A powered bass cabinet of about 65 kg is lifted by two people, one at each side. This part is what the hand grips; behind it a separate cup closes the cabinet.

- Load: 350 N upward on each grip.
- Seat in the plywood side: 182 x 222 mm, corner radius 61 mm, 3.5 mm deep. The part must lie flush, so cabinets slide past each other in a van.
- Cup, centred on the seat: mouth 126 wide x 172 mm high, corner radius 38 mm, 55.5 mm deep, walls leaning in 6 degrees. Its 8 mm lip lies on a foam gasket and must be pressed down evenly.
- Room for gloved fingers round the grip.
- Outdoor use, rough handling.
- 1,200 a year.

Lifting and knocks call for a stiff, tough part, and 1,200 a year carry a mould, so flange and grip are one moulding in PA6 with 30% glass.

The flange is 180 x 220 x 3.5 mm, flush in its seat. Eight countersunk screws spread round it press it on to the cup's lip.

The grip is a bar 28 mm high. Solid, it would sink and cool slowly, so it is a channel open to the back, with walls of about 3 mm and two cross ribs. Everything draws straight out of a two-plate mould. The channel stops 2.5 mm short of the opening at each end, to clear the cup's leaning walls. Only the 3.5 mm front plate joins the flange there: 350 × 126/8 = 5,500 Nmm on a section modulus of 444 mm³, with the front edges rounded, gives 12 MPa. The hand bears on the grip's whole depth of 17.5 mm, on average 7 mm behind the middle of that plate, so each end is also twisted by 350 × 7/2 = 1,225 Nmm; on 0.307 × 28 × 3.5² = 105 mm³ that is 12 MPa of shear. Even added at one point, √(12² + 3 × 12²) = 24 MPa is low for this nylon, which bears about 100 MPa when moist.

Square long edges would cut into the fingers under 350 N, and from square corners, where the bar meets the flange, glass-filled nylon cracks. So the grip's long edges, front and rear, are rounded to 1.5 mm and those four corners to 2 mm. The front rounding runs on round both halves of the opening; the rear one leaves 1 mm of the channel's rim flat.

The bar sits 16 mm below centre, leaving 88 mm above and 56 mm below. Behind it are 41.5 mm for fingers.

The part in CadQuery (millimetres):

```python
"""Sub handle frame, lying on its back: z = 0 is the floor of the seat, z points out of the cabinet and y up it."""

import math

import cadquery as cq

SUB_HANDLE = dict(flange=(180, 220, 60), opening=(126, 172, 38), screws=[(0, 101), (72, 79), (81, 0)], bar=(28, -16))
FRAME_T = 3.5
BAR_DEEP = 14
EDGE_R = 1.5  # of the edges that the fingers bear on
CORNER_R = 2  # where the bar meets the flange


def handle_screws(handle):
    return sorted({(i * x, j * y) for x, y in handle["screws"] for i in (-1, 1) for j in (-1, 1)})


def grown(shape, by):
    w, h, r = shape
    return w + 2 * by, h + 2 * by, r + by


def rounded(shape):
    w, h, r = shape
    return cq.Sketch().rect(w, h).vertices().fillet(r)


def tapered(shape, height, taper):
    """A rounded rectangle on XY, drawn out to height and narrowing by taper degrees."""
    end = grown(shape, -abs(height) * math.tan(math.radians(taper)))
    return (
        cq.Workplane("XY")
        .placeSketch(rounded(shape), rounded(end).moved(cq.Location(cq.Vector(0, 0, height))))
        .loft(ruled=True)
    )


handle = SUB_HANDLE

(high, off), wide = handle["bar"], handle["opening"][0]

# flange, with the opening widening towards the front
part = tapered(handle["flange"], FRAME_T, 1).cut(tapered(handle["opening"], FRAME_T, -1))

# bar across the opening, its ends run into the flange
draft = FRAME_T * math.tan(math.radians(1))
bar = (
    cq.Workplane("YZ")
    .polyline([
        (off - high / 2, 0),
        (off + high / 2, 0),
        (off + high / 2 - draft, FRAME_T),
        (off - high / 2 + draft, FRAME_T),
    ])
    .close()
    .extrude(wide / 2 + 1, both=True)
)
part = part.union(bar)

# round the four corners between bar and flange, then the bar's front edges, which run on round both halves of the opening
part = part.edges(cq.selectors.BoxSelector((-wide, off - high, 1), (wide, off + high, 2))).fillet(CORNER_R)
part = part.edges(cq.selectors.BoxSelector((-1, off - high, 3), (1, off + high, 4))).fillet(EDGE_R)

# grip behind the bar, rounded at the rear and hollowed by three pockets
grip = tapered((wide - 5, high, 5), -BAR_DEEP, 2).faces("<Z").edges().fillet(EDGE_R)
part = part.union(grip.translate((0, off, 0)))
pitch = (wide - 9) / 3
pocket = tapered((pitch - 2, high - 6, 2), BAR_DEEP, 1)
for i in (-1, 0, 1):
    part = part.cut(pocket.translate((i * pitch, off, -BAR_DEEP)))

# countersunk screw holes
part = (
    part.copyWorkplane(cq.Workplane("XY", origin=(0, 0, FRAME_T)))
    .pushPoints(handle_screws(handle))
    .cskHole(4.4, 8, 90)
)

result = part
```
